A walking toy has a crank at each end of its crankshaft. One design must serve both ends, so 200,000 a year. Measure outward from where the shaft's flat begins.
- Shaft: Ø3 mm, with a flat 0.4 mm deep over its last 3.1 mm and a 0.3 mm chamfer at its end. A bearing ends 0.2 mm inside the start of the flat.
- Crank pin: its knurled tip, Ø2.2 x 3.1 mm, is pressed in 3.2 mm from the shaft's axis, on the side of the flat.
- The leg on that pin begins at 3.6 mm and must not rub on the crank.
- At one end, a Ø1.5 mm rod stands upright over the axis, 1.1 mm out, and rests on the crank. Each turn must raise and lower it by 3.8 mm.
- A fixed guide for the rod starts 9.8 mm above the axis.
- Loads: 110 N on the pin, 4.6 mm out; 30 N mm of torque.

The rod needs a smooth rise and fall, so the crank itself is an eccentric disc: Ø11 mm, its centre 1.9 mm off the shaft, which gives 3.8 mm of travel. Its highest point is 7.4 mm above the axis, clear of the guide. The offset leans toward the pin's side. Opposite the pin, the pin's boss would stick out of the disc.

Zinc die casting gives disc, bores and flat in one shot. The bore is Ø2.95 with a matching flat, pressed on the shaft, so the flat sets the crank's angle and carries the torque. The 110 N tips the crank on its seat, of which the bore's lead-in and the shaft's chamfer leave 2.5 mm. I estimate 122 MPa at the edge, within zinc's strength.

The disc is 3.1 mm thick. Only a small boss round the pin stands out to 3.4 mm, which leaves 0.2 mm to the leg. A window beside the bores removes needless zinc and leaves a 0.8 mm rim for the rod.

CAD program (CadQuery, mm):

```python
"""Crank. Drawn along z with its pin, and the flat of its bore, on +y."""

import math
import cadquery as cq

draft = 1
crank_r = 3.2
crankshaft_d, crank_flat = 3, 0.4  # a flat at each end, on opposite sides, clocks and stops the cranks
crank_x, crank_t, crank_hub_d, crank_boss_d, crank_wall = 10.1, 3.1, 5.2, 4.2, 0.8
cam_d, cam_throw, cam_angle = 11, 1.9, 28  # the disc of the crank is the eccentric that lifts the rod
leg_plate_x = 13.7
crank_pin_tip = (2.2, 3.1)
press = 0.05


def polar(centre, radius, angle):
    return centre[0] + radius * math.cos(math.radians(angle)), centre[1] + radius * math.sin(math.radians(angle))


cam = polar((0, 0), cam_throw, cam_angle)
boss = leg_plate_x - 0.2 - crank_x
crank = cq.Workplane("XY").center(*cam).circle((cam_d + 0.03) / 2).extrude(crank_t, taper=0.6)

# a window lightens the cam beside the hub and the pin's boss
window_r = cam_d / 2 - crank_wall
window_x = crank_boss_d / 2
rim_y = math.sqrt(window_r**2 - (window_x - cam[0]) ** 2)
hub_y = math.sqrt((crank_hub_d / 2) ** 2 - window_x**2)
bottom, top = (window_x, cam[1] - rim_y), (window_x, cam[1] + rim_y)
window = (
    cq.Sketch()
    .arc(bottom, (cam[0] + window_r, cam[1]), top)
    .segment(top, (window_x, hub_y))
    .arc((window_x, hub_y), (crank_hub_d / 2, 0), (window_x, -hub_y))
    .segment((window_x, -hub_y), bottom)
    .assemble()
    .vertices()
    .fillet(0.4)
    .reset()
)
crank = crank.cut(cq.Workplane("XY").placeSketch(window).extrude(crank_t, taper=-draft))

pin_boss = (
    cq.Workplane("XY", origin=(0, crank_r, crank_t))
    .circle((crank_boss_d - 0.2) / 2)
    .extrude(boss - crank_t, taper=draft)
)
pin_d = crank_pin_tip[0] - press
crank = (
    crank.union(pin_boss)
    .faces(">Z")
    .workplane(origin=(0, crank_r, boss))
    .cskHole(pin_d, pin_d + 2 * 0.2, 90)
)

bore_r = (crankshaft_d - press) / 2
bore = (
    cq.Workplane("XZ")
    .polyline([(0, 0), (bore_r + 0.3, 0), (bore_r, 0.3), (bore_r, boss), (0, boss)])
    .close()
    .revolve(360, (0, 0), (0, 1))
)
past_flat = (
    cq.Workplane("XY")
    .box(2 * crankshaft_d, crankshaft_d, boss, centered=(True, False, False))
    .translate((0, crankshaft_d / 2 - crank_flat, 0))
)
crank = crank.cut(bore.cut(past_flat))

result = crank
```
